- Body of an underwater thruster: it holds the motor's stator and joins two end caps. Six a year.
- Datum: the nose end. The tail end is at 118 mm.
- Stator: 44.4 mm across, bonded in, its iron from 40 to 90 mm. It slides in from one end.
- Caps: 44.4 mm spigots reach 16 mm into each end, each with a 41 × 2 mm O-ring 12 mm from the end, in a groove 41.3 mm across. Nearer the end, the spigots can follow the tube's shape.
- Six M3 radial screws, 60 degrees apart, hold each cap, 5 mm from the end. Four have countersunk heads that must lie flush; two, 30 degrees to each side of the hose stub, also pass through a cradle.
- The cradle fits a 50.8 mm outside diameter.
- A hose stub with a 7.9 mm spigot enters at 22 mm, on the cradle's side.
- Full of oil at the sea's pressure, 0.2 bar over it when filling. Torque 0.75 N m. Seawater outside.

Oil balances the sea, so strength does not set the wall; corrosion, screw heads and sealing do. I turn the tube from 316 stainless, 50.8 mm outside and 44.5 mm inside, which leaves 3.15 mm.

- The O-ring stands 41.3 + 4 = 45.3 mm across before it is squeezed. In a plain bore, the screw holes' edges would cut it on the way in.
- Each mouth is therefore opened to 45.6 mm for 7.5 mm, past the holes, which end at 6.7 mm.
- A 17 degree cone then squeezes the ring. It ends 9.3 mm in, ahead of the groove at 10.65 mm.
- In the plain bore the 2 mm cord has 1.6 mm of room, a 20% squeeze.
- Four holes at each end are countersunk; the cradle's two are plain.
- The hose stub is welded into an 8 mm hole. The bore is finished afterwards, because the weld distorts it.

The part in CadQuery (millimetres):

```python
"""Pod tube. z runs along its axis toward the tail; the nose end, the datum, is at z = -91. The cradle's side is toward -x."""

import math
import cadquery as cq

POD_D, POD_BORE, POD_FROM, POD_TO = 50.8, 44.5, -91, 27
POD_MOUTH_D, POD_MOUTH_L = 45.6, 7.5  # the O-rings pass the screw holes unsqueezed, and meet a 17 degree cone behind them
POD_SCREW_Z, POD_SCREW_ANGLES, SADDLE_ANGLES = (-86, 22), (-90, -30, 30, 90), (150, 210)
BARB_Z = -69

POD_R = POD_D / 2


def pod_profile(bore):
    """The half section (radius, z) of the tube, with its ends chamfered."""
    cone = (POD_MOUTH_D - bore) / 2 / math.tan(math.radians(17))
    end = [
        (bore / 2, POD_MOUTH_L + cone),
        (POD_MOUTH_D / 2, POD_MOUTH_L),
        (POD_MOUTH_D / 2, 0.5),
        (POD_MOUTH_D / 2 + 0.5, 0),
        (POD_R - 0.3, 0),
        (POD_R, 0.3),
    ]
    return [(r, POD_FROM + z) for r, z in end] + [(r, POD_TO - z) for r, z in end[::-1]]


def radial_hole(d, depth, sink=0):
    """The solid that a hole takes away from the side at +x, at z = 0. sink: the diameter of a countersink."""
    mouth = [(POD_R, sink / 2), (POD_R - (sink - d) / 2, d / 2)] if sink else []
    wall = [(POD_R + 1, 0), (POD_R + 1, max(d, sink) / 2), *mouth, (POD_R - depth, d / 2), (POD_R - depth, 0)]
    return cq.Workplane("XY").polyline(wall).close().revolve(360, (0, 0), (1, 0))


def placed(cutter, angle, z):
    return cutter.rotate((0, 0, 0), (0, 0, 1), angle).translate((0, 0, z))


tube = cq.Workplane("XZ").polyline(pod_profile(POD_BORE)).close().revolve(360, (0, 0), (0, 1))

screw_hole = radial_hole(d=3.4, depth=4, sink=6.8)
saddle_hole = radial_hole(d=3.4, depth=4)
for z in POD_SCREW_Z:
    for a in POD_SCREW_ANGLES:
        tube = tube.cut(placed(screw_hole, a, z))
    for a in SADDLE_ANGLES:
        tube = tube.cut(placed(saddle_hole, a, z))

tube = tube.cut(placed(radial_hole(d=8, depth=4.5), 180, BARB_Z))

result = tube
```
